- Holds two limit switches in an actuator's aluminium tube, insulates them and leads their wires past a gear.
- Datum: rod axis; z = 0 at the tube's rear face.
- Tube: bore R13.5 drawn to a flat at x = 17.8, 15.8 wide; an R2.4 spline at (9.5, -10); a lip at x = 16.7, beyond y = 6.6.
- Ends: gear plate at z = 0, rod bush at 133.5.
- Switches: 6.4 thick, from y = -5.6 to 4.6; each has two 2.35 mm holes, 9.5 apart along z and centred on y = -2.7, z = 23.28 and 119.72. Solder joints reach y = -7.6.
- A moving guide reaches x = 15.7.
- Three 1.5 mm leads run back through windows centred on x = 14.9, 5.8 x 14, at z = -5 to 0 and -21.5 to -18.5. Between them turns a gear of 14.9 mm radius, z = -12 to -5.5.
- 24 V, 3.4 A; plunger force 2 N. 20,000 a year.

The switches need exact places but carry only 2 N, so a thin moulding that slides into the tube is enough. PA6-GF30 in a V0 grade insulates and resists flame beside live joints.

The floor is 0.9 mm thick. It slips under the tube's lip with 0.1 mm of play and leaves 1.1 mm to the passing guide. Gear plate and bush trap it lengthwise, with 0.2 mm at each end, so it needs no screws. A side wall stands between the solder joints and the tube.

Each switch presses onto two pegs, 2.4 mm in its 2.35 mm holes. Since the pegs belong to one piece, the distance between the switches comes from the mould.

At the rear the floor runs on as a tail with a channel 7.2 mm wide. Its 1 mm web lies between leads and gear and clears the teeth by about 0.4 mm. The channel is open on the outside, so the tool forms it without a slide.

The model, in CadQuery:

```python
"""Switch carrier. Z runs along the rod, and the tube's rear face is at Z = 62.5 here. Its floor and side wall lie between the solder joints and the tube; its pegs locate the switches."""

import math
import cadquery as cq

STROKE = 90  # between the limit switches
SEAM = 57.5
PLATE = 5
TUBE_END = 205
TUBE_START = SEAM + PLATE
EDGE = 0.3  # broken edges and lead-ins
TUBE_R = 15
TUBE_BORE_R, TUBE_INNER_FLAT, TUBE_INNER_HALF = 13.5, 17.8, 7.9
PORTS = [(-11.4, 10), (-11.4, -10)]
INNER_PORTS = [(9.5, 10), (9.5, -10)]  # they hold the tube's flat side down on the plate
TUBE_SCREWS = [*PORTS, *INNER_PORTS]
SPLINE_R = 2.4
ROD_BUSH_SPIGOT = 9
GUIDE_X = 89


def polar(origin, radius, angle):
    return origin[0] + radius * math.cos(math.radians(angle)), origin[1] + radius * math.sin(math.radians(angle))


def heading(a, b):
    return math.degrees(math.atan2(b[1] - a[1], b[0] - a[0]))


CARRIER_WALL, CARRIER_PLAY, CARRIER_END_PLAY = 0.9, 0.1, 0.2
CARRIER_FLOOR = TUBE_INNER_FLAT - CARRIER_PLAY - CARRIER_WALL  # x of the face that the switches lie on
CARRIER_START, CARRIER_END = TUBE_START + CARRIER_END_PLAY, TUBE_END - ROD_BUSH_SPIGOT - CARRIER_END_PLAY
DUCT_START, DUCT_ROOF_END, DUCT_END, DUCT_MOUTH = 42.8, 58, 64.2, 66  # the carrier's tail, which keeps three leads off the output gear
DUCT_ROOF, DUCT_WALL, DUCT_WIDTH, DUCT_FLANGES = 15.3, 1, 7.2, 13.6
SWITCH_HOLE_PITCH = 9.5
PLUNGER_X = -2.5
PLUNGER_D = 2
PLUNGER_EDGE = 0.4
PLUNGER_TRIP = 8.4
SWITCH_Z = -2.7
PEG_D = 2.4
PEG_HEIGHT = 4.5
CAM_THICKNESS = 0.2
CAM_BEND = 0.8
CAM_RAMP = 30
CAM_SPAN = 14
RAIL_Z = 7.6
CAM_Z = SWITCH_Z + PLUNGER_TRIP - 1.3
PLUNGER_HELD = PLUNGER_TRIP - 0.4  # where the unbent ramp stands when the switch opens
CAM_CURL = polar((CAM_SPAN / 2, RAIL_Z), CAM_BEND + CAM_THICKNESS, CAM_RAMP - 90)  # where a ramp ends
CAM_CROWN = CAM_CURL[0] - (CAM_CURL[1] - CAM_Z) / math.tan(math.radians(CAM_RAMP))  # half its length
TRIP_REACH = CAM_CROWN + (SWITCH_Z + PLUNGER_HELD - CAM_Z) / math.tan(math.radians(CAM_RAMP)) + PLUNGER_D / 2 - PLUNGER_EDGE * (1 - math.tan(math.radians(CAM_RAMP / 2)))
SWITCHES = [(GUIDE_X - TRIP_REACH - PLUNGER_X, 1), (GUIDE_X + STROKE + TRIP_REACH + PLUNGER_X, -1)]  # place along Z, and the way from COM to NC


def teardrop(radius, flat, half):
    """A circle drawn out along two tangents to a flat."""
    angle = heading((0, 0), (flat, half)) + math.degrees(math.acos(radius / math.hypot(flat, half)))
    return (
        cq.Workplane("XY", origin=(0, 0, CARRIER_START))
        .moveTo(*polar((0, 0), radius, -angle))
        .lineTo(flat, -half)
        .lineTo(flat, half)
        .lineTo(*polar((0, 0), radius, angle))
        .threePointArc((-radius, 0), polar((0, 0), radius, -angle))
        .close()
    )


def tube_room(length, play=0):
    """The tube's bore, with the four splines round its screw ports."""
    splines = (
        cq.Workplane("XY", origin=(0, 0, CARRIER_START))
        .pushPoints(TUBE_SCREWS)
        .circle(SPLINE_R + play)
        .extrude(length)
    )
    return teardrop(TUBE_BORE_R - play, TUBE_INNER_FLAT - play, TUBE_INNER_HALF - 0.7 * play).extrude(length).cut(splines)


def duct_box(x, width, start, end):
    """A box from x to the carrier's back."""
    return cq.Workplane("XY", origin=(x, 0, start)).box(back - x, width, end - start, centered=(False, True, False))


inset, back = CARRIER_PLAY + CARRIER_WALL, CARRIER_FLOOR + CARRIER_WALL
length = CARRIER_END - CARRIER_START

side = cq.Workplane("XY", origin=(INNER_PORTS[1][0], -TUBE_R, CARRIER_START)).box(TUBE_R, TUBE_R, length, centered=False)
carrier = (
    cq.Workplane("XY", origin=(CARRIER_FLOOR, 0, CARRIER_START))
    .box(TUBE_R, 2 * TUBE_R, length, centered=(False, True, False))
    .union(side)
    .intersect(tube_room(length, CARRIER_PLAY))
    .cut(teardrop(TUBE_BORE_R - inset, CARRIER_FLOOR, TUBE_INNER_HALF - 0.7 * inset).extrude(length))
)

flanges = duct_box(CARRIER_FLOOR, DUCT_FLANGES, DUCT_START, CARRIER_START).edges("|X and <Z").fillet(2)
carrier = (
    carrier.union(flanges)
    .union(duct_box(DUCT_ROOF, DUCT_WIDTH + 2 * DUCT_WALL, DUCT_START, DUCT_END))
    .cut(duct_box(DUCT_ROOF + DUCT_WALL, DUCT_WIDTH, DUCT_START, DUCT_END))
    .cut(duct_box(DUCT_ROOF, DUCT_WIDTH, DUCT_ROOF_END, DUCT_MOUTH))
)

pegs = (
    cq.Workplane("YZ", origin=(CARRIER_FLOOR, 0, 0))
    .pushPoints([(SWITCH_Z, x + k * SWITCH_HOLE_PITCH / 2) for x, _ in SWITCHES for k in (1, -1)])
    .circle(PEG_D / 2)
    .extrude(-PEG_HEIGHT)
    .faces("<X")
    .edges()
    .chamfer(EDGE)
)

result = carrier.union(pegs)
```
